Each high-voltage coil of our cast resin transformer has only 5.5 mm of epoxy over the outside of its aluminium winding. The coil warms and cools with the load, and that skin must not crack. Design its reinforcement, which goes on before the resin is poured.

Measure from the limb's centreline and the winding's mid-height. The winding is an oblong ring, 361 mm wide outside, with round ends that reach 312.3 mm to front and rear. It is 626 mm high. The resin will extend from 337 mm below the middle to 353 mm above it. At the front it thickens over its whole height to a flat panel 100 mm wide, whose face lies 326 mm from the centreline.

At the front, flat leads come out of the winding on their way to the terminals. They lie within 43 mm of the centreline on either side and within 313 mm above and below the middle. They carry up to 10 kV and must not be pressed or chafed.

Resin has to fill everything under vacuum, without voids. We build 900 coils a year.

Epoxy shrinks more than aluminium as it cools, so a thin skin over a stiff winding is left in tension. Glass mesh wound round the winding carries that tension, and being open it lets the resin soak through.

The mesh builds up to 3 mm, which leaves 2.5 mm of resin over it, so no glass shows at the surface. It is 660 mm high: 17 mm past the winding at each end, where the skin turns the corner, and still 7 mm inside the resin at the bottom and 23 mm at the top.

The front is cut back to a window 100 mm wide and 636 mm high. That clears the leads by 7 mm at each side and 5 mm above and below. Closed mesh would lie across their way out. The panel over the window thus has no glass: its resin, 13.7 mm thick at the middle, bears the tension alone. Look there first for cracks when a trial coil is chilled. Above and below the window, 12 mm of mesh still runs right round the coil.

The model, in FreeCAD:

```python
"""HV outer mesh."""

import FreeCAD as App
import Part
from FreeCAD import Vector
from math import atan2, ceil, cos, sin, sqrt

SIDES = (-1, 1)
OBLONG_X, OBLONG_Y, OBLONG_R = 58, 164, 78
ARC_Y = OBLONG_Y - sqrt(OBLONG_R**2 - OBLONG_X**2)
LV_IN = 18
INNER_TUBE_T = 2
WRAP_T = 1
INNER_PACK, LV_DUCT, OUTER_PACK = 7.5, 16, 15
FOIL_IN = LV_IN + INNER_TUBE_T
DUCT_IN = FOIL_IN + INNER_PACK
DUCT_OUT = DUCT_IN + LV_DUCT
FOIL_OUT = DUCT_OUT + OUTER_PACK
LV_OUT = FOIL_OUT + WRAP_T
SPACER_T = LV_DUCT
CYLINDER_IN, CYLINDER_T = LV_OUT + SPACER_T, 2
HV_IN = CYLINDER_IN + CYLINDER_T + SPACER_T
PANEL_Y = 326
PANEL_W = 100
HV_WIRE = (3.55, 2.8)
WIRE_COVER = 0.3  # enamel and glass yarn, both sides together
LAYERS, LAYER_MAT = 7, 0.5  # glass mat lies between each two layers, and wicks the resin in
WINDING_IN, WINDING_BUILD = HV_IN + 4, ceil(LAYERS * (HV_WIRE[1] + WIRE_COVER) + (LAYERS - 1) * LAYER_MAT)
MESH_H, MESH_T, MESH_WINDOW_H = 660, 3, 636


def oblong(distance):
    """The plan of the coil layer at that distance from the oblong."""
    corner = (OBLONG_X * (1 + distance / OBLONG_R), OBLONG_Y + (OBLONG_Y - ARC_Y) * distance / OBLONG_R)
    half_turn = atan2(OBLONG_Y - ARC_Y, OBLONG_X) / 2
    middle = (OBLONG_X + distance * cos(half_turn), OBLONG_Y + distance * sin(half_turn))
    edges = []
    for s in SIDES:
        side = s * (OBLONG_X + distance)
        start, end = Vector(side, s * OBLONG_Y, 0), Vector(-side, s * OBLONG_Y, 0)
        right, left = Vector(s * corner[0], s * corner[1], 0), Vector(-s * corner[0], s * corner[1], 0)
        edges += [
            Part.LineSegment(Vector(side, -s * OBLONG_Y, 0), start).toShape(),
            Part.Arc(start, Vector(s * middle[0], s * middle[1], 0), right).toShape(),
            Part.Arc(right, Vector(0, s * (ARC_Y + OBLONG_R + distance), 0), left).toShape(),
            Part.Arc(left, Vector(-s * middle[0], s * middle[1], 0), end).toShape(),
        ]
    return Part.Face(Part.Wire(edges))


def ring(inner, outer):
    return oblong(outer).cut(oblong(inner))


# Glass mesh over the sections keeps the resin's skin from cracking; the leads pass through its window
over = WINDING_IN + WINDING_BUILD
mesh = ring(over, over + MESH_T).translated(Vector(0, 0, -MESH_H / 2)).extrude(Vector(0, 0, MESH_H))
window = Part.makeBox(PANEL_W, PANEL_Y, MESH_WINDOW_H, Vector(-PANEL_W / 2, -PANEL_Y, -MESH_WINDOW_H / 2))

result = mesh.cut(window)
Part.show(result)
```
